Slag from a laser cutter has to be led away from the bed's cross members into a cart below. This is the part that does it, one on each side of the central extraction duct at both ends of three bays: 12 a machine, 1800 a year.

Heights are from the floor, widths from the machine's centre line. The member's flank is vertical, from 450 to 650, and a tie tube with its flank in the same plane lies at 200 to 300. The duct's roof has a skirt whose outside is at 152. The bed's side face is at 900. The cart's rim is at 170, and its wall stands 5 mm out from the flank plane. A side chute sloping at 60° will lie on your part's upper face. Expect hot droplets and small offcuts.

The plate hangs from the member's flank and has to throw slag well inside the cart without fouling it. It is a plain rectangle of 3 mm S235, 744 x 300 mm, laser-cut and welded along its top edge at a height of 490.

Set at 60°, matching the side chute, 300 mm of plate drops 260 mm and reaches 150 mm out. Slag leaves it 145 mm inside the cart's wall. Its lower edge is at 230, which leaves 60 mm over the rim for the cart to roll under.

The width runs from 153 to 897. That is 1 mm clear of the duct's skirt and 3 mm clear of the bed's side. The corners stay square, because the side chute lies on top and covers the joint. One shape therefore serves all twelve places.

The part in FreeCAD (millimetres):

```python
"""Hopper end, drawn flat.

The origin is the middle of the welded top edge, on the underside: x runs along the width, -y down the slope, and z out of the upper face.
"""

import FreeCAD as App
import Part
from FreeCAD import Vector

PLATE = 3

BED_HALF = 1100
TUBE_WIDE = 200
INNER_Y = BED_HALF - TUBE_WIDE
HOPPER_LENGTH = 300
HOPPER_THICK = 3
DUCT_WIDTH = 300

half_width = (INNER_Y - DUCT_WIDTH / 2) / 2 - PLATE

plate = Part.makeBox(2 * half_width, HOPPER_LENGTH, HOPPER_THICK, Vector(-half_width, -HOPPER_LENGTH, 0))

result = plate
Part.show(result)
```
